Forty soft covers a year, four to a hand, for the knuckles of a prosthetic hand. Each keeps dust off the joint and hides its pin.

Origin on the pin; x to the fingertip, y to the back of the hand, z along the pin. The nylon knuckle is round about the pin at 12.45 mm radius, 14.1 mm wide with well-rounded edges, and runs straight back to x −15. The finger's shell swings 90° round it and leaves free 13.8 mm of radius and 8.4 mm either side of the middle.

The finger's 7 mm tongue swings in a slot in the front and palm side. The tongue's back is at y 6, and a 2 mm elastic crosses it in the middle, up to y 8. A cord runs beside the tongue, out to z 5. The pin's head, 4.8 mm across and 0.8 mm high, sits on the −z flank and goes in after the cover. An M2 adjusting screw at x −11.2, z 4.4 is turned from the back.

I press it in nitrile rubber, which gives when the knuckle is knocked. A small two-part mould is cheap enough to cut for forty a year.

The hood is 1 mm thick with a 0.05 mm glue line under it. That puts its outside at 13.5 mm radius and 16.2 mm across, 0.3 mm clear of the swinging shell. It ends 7 mm below the pin, so it is an open hood and lifts off the mould's core.

The pin arrives later, so the −z flank has a notch 5.2 mm wide, open downward, with 4° of draft on its sides. The pin's head stands 0.25 mm below the rubber's face. The notch alone would leave that head in sight, and the cover would hide only the pin's other end. So I have the head's edge, which shows from below, painted in the rubber's colour before the pin goes in. Once it is in, a self-adhesive disc of the same colour goes on the head, 4.8 mm across and at most 0.2 mm thick. That keeps the disc at least 0.05 mm below the rubber's face, clear of the swinging shell. The front is slotted 7.6 mm wide for the tongue, with a narrower slot above it for the elastic and a step to z 5 for the cord. A 2.4 mm slot from the rear edge lets the key reach the adjusting screw.

The model, in CadQuery:

```python
"""MCP cover."""

import math
import cadquery as cq

# the MCP knuckle
RADIUS, HALF, EDGE = 13.5, 8.1, 5.5
TAIL, RIM, ROOT = 15, 7, 9
OPEN = 0
TONGUE, WIDTH = 6, 7
BOSS = 5.5
PLAY = 0.3
SLIP = 0.2
COVER_WALL, COVER_NOTCH, NOTCH_DRAFT = 1, 5.2, 4
CORD_LANE = 1.2
TRIMMER = 11.2
ELASTIC_CORD = 2
M2 = 2
BOSS_LEVEL = WIDTH / 2 + PLAY + CORD_LANE / 2  # how far to the side the coupling cord lies


def barrel(grow):
    """A knuckle: round about its pin, with a straight tail toward the wrist."""
    radius, half = RADIUS + grow, HALF + grow
    length = TAIL + 2 * RADIUS
    return (
        cq.Workplane("XY")
        .workplane(offset=-half)
        .center(-length / 2, 0)
        .slot2D(length + 2 * radius, 2 * radius)
        .extrude(2 * half)
        .faces("|Z")
        .edges()
        .fillet(EDGE + grow)
    )


def tongue_slot(roof, half):
    """The slot that the finger's tongue swings in. The nylon knuckle's roof is the stop against overextension; the rubber's lies 0.3 mm above it."""
    rise = math.tan(math.radians(1 - OPEN))
    return (
        cq.Workplane("XY")
        .workplane(offset=-half)
        .moveTo(-ROOT, -20)
        .lineTo(20, -20)
        .lineTo(20, roof + 20 * rise)
        .lineTo(0, roof)
        .lineTo(-ROOT + 2, roof)
        .tangentArcPoint((-ROOT, roof - 2), relative=False)
        .close()
        .extrude(2 * half)
    )


def pin_notch():
    """Round over the pin's head, with drafted sides down past the hood's rim."""
    draft = math.radians(NOTCH_DRAFT)
    x, y = COVER_NOTCH / 2 * math.cos(draft), COVER_NOTCH / 2 * math.sin(draft)
    side = RIM + COVER_WALL
    foot_x, foot_y = x + side * math.sin(draft), y - side * math.cos(draft)
    return (
        cq.Workplane("XY")
        .moveTo(x, y)
        .lineTo(foot_x, foot_y)
        .lineTo(-foot_x, foot_y)
        .lineTo(-x, y)
        .threePointArc((0, COVER_NOTCH / 2), (x, y))
        .close()
        .extrude(-2 * HALF)
    )


hood = (
    cq.Workplane("XY")
    .box(40, 40, 40, centered=(False, False, True))
    .translate((-TAIL, -RIM, 0))
)

boss_room = (
    cq.Workplane("XY")
    .box(20, 20 + BOSS, BOSS_LEVEL + CORD_LANE / 2, centered=False)
    .translate((0, -20, 0))
)

# the key's way to the adjusting screw
key_way = (
    cq.Workplane("XY")
    .box(TAIL + M2 / 2 + SLIP, 20, M2 + 2 * SLIP, centered=(False, False, True))
    .edges("|Y")
    .fillet(M2 / 2)
    .translate((-TRIMMER - TAIL, BOSS, BOSS_LEVEL))
)

result = (
    barrel(0)
    .cut(barrel(-COVER_WALL))
    .intersect(hood)
    .cut(tongue_slot(TONGUE + 2 * PLAY, WIDTH / 2 + PLAY))
    .cut(tongue_slot(TONGUE + ELASTIC_CORD, ELASTIC_CORD / 2 + SLIP))
    .cut(boss_room)
    .cut(key_way)
    # the pin's head goes in here, and a thin disc in the rubber's colour is stuck on it
    .cut(pin_notch())
)
```
